This is the fixed core of an outrunner motor that drives a drone's propeller. Heights run up from its mounting face.

- It drops into a recess 30.7 mm across and 2.5 mm deep. Four M3 screws come from below on a 25 mm circle, at 45° to the x axis.
- The stator has a 16 mm bore and lies from 15.5 to 30.5 mm. Its coils hang 3 mm lower, outside a 21 mm circle.
- Two bearings, 5 × 13 × 4 mm, lie from 3.5 to 7.5 and from 28.5 to 32.5 mm. The lower one takes the propeller's upward pull of up to 48 N.
- Three phase leads in soft 3.5 mm sleeves go down at x = 12, y = -4, 0 and 4.
- Water under the motor must run out toward -x, where a 3 mm hole goes through the recess's wall at y = 0, its centre 1.6 mm up.
- Peak torque is 0.8 N m. The air gap is only 0.3 mm.
- 600 are needed yearly.

With a 0.3 mm air gap, stator and both bearings must share one axis. So the base is one piece of 6061-T6, with stator seat and bearing seats turned in one chucking.

A foot 30.6 mm across and 4.5 mm thick centres it in the recess and is threaded for the four M3 screws. Above it an 18 mm hub clears the coils. It steps down to 15.96 mm, which gives the stator a shoulder and a thin film of glue.

The bearing seats are 12.99 mm, a light press fit. Between them the bore narrows to 11 mm and leaves a 1 mm step for each outer ring. The propeller's pull drives the lower bearing up against its step, so no glue carries thrust. The bearings' centres stand 25 mm apart.

Three 3.3 mm holes squeeze the leads' sleeves and keep them from chafing. A groove 3 mm wide and 1 mm deep under the foot drains toward -x.

The part in CadQuery (millimetres):

```python
"""Motor base. Carries the stator outside and both bearings inside. Its mounting face lies at z = 13.5."""

import math
import cadquery as cq

SEAT_FLOOR = 13.5
MOTOR_SCREWS = [(12.5 * math.cos(math.radians(a)), 12.5 * math.sin(math.radians(a))) for a in (45, 135, 225, 315)]
PHASE_HOLES = [(12, y) for y in (-4, 0, 4)]
PHASE_WAY = 3.3
DRAIN_GROOVE = (3, 1)
BASE_D, BASE_TOP, BASE_HUB_D = 30.6, 18, 18
STATOR_BORE = 16
STATOR_Z = 29
BEARING_D = 13
BEARING_W = 4
BEARING_Z = (17, 42)

BASE_END, BEARING_SEAT = BEARING_Z[1] + BEARING_W, BEARING_D - 0.01
BASE_OUTSIDE = [(BASE_D / 2 - 0.3, SEAT_FLOOR), (BASE_D / 2, SEAT_FLOOR + 0.3), (BASE_D / 2, BASE_TOP), (BASE_HUB_D / 2, BASE_TOP), (BASE_HUB_D / 2, STATOR_Z),
                (STATOR_BORE / 2 - 0.02, STATOR_Z), (STATOR_BORE / 2 - 0.02, BASE_END - 0.3), (STATOR_BORE / 2 - 0.32, BASE_END)]
BASE_INSIDE = [(BEARING_D / 2 + 0.3, SEAT_FLOOR), (BEARING_SEAT / 2, SEAT_FLOOR + 0.3), (BEARING_SEAT / 2, BEARING_Z[0] + BEARING_W),
               (5.5, BEARING_Z[0] + BEARING_W), (5.5, BEARING_Z[1]), (BEARING_SEAT / 2, BEARING_Z[1]), (BEARING_SEAT / 2, BASE_END - 0.3),
               (BEARING_D / 2 + 0.3, BASE_END)]

result = (
    cq.Workplane("XZ")
    .polyline(BASE_OUTSIDE + BASE_INSIDE[::-1])
    .close()
    .revolve(360, (0, 0, 0), (0, 1, 0))
    .copyWorkplane(cq.Workplane("XY", origin=(0, 0, SEAT_FLOOR)))
    .pushPoints(MOTOR_SCREWS)
    .circle(3 / 2)
    .cutBlind(BASE_TOP - SEAT_FLOOR)
    .pushPoints(PHASE_HOLES)
    .circle(PHASE_WAY / 2)
    .cutBlind(BASE_TOP - SEAT_FLOOR)
    .pushPoints([(-BASE_D / 2, 0)])
    .rect(BASE_D, DRAIN_GROOVE[0])
    .cutBlind(DRAIN_GROOVE[1])
)
```
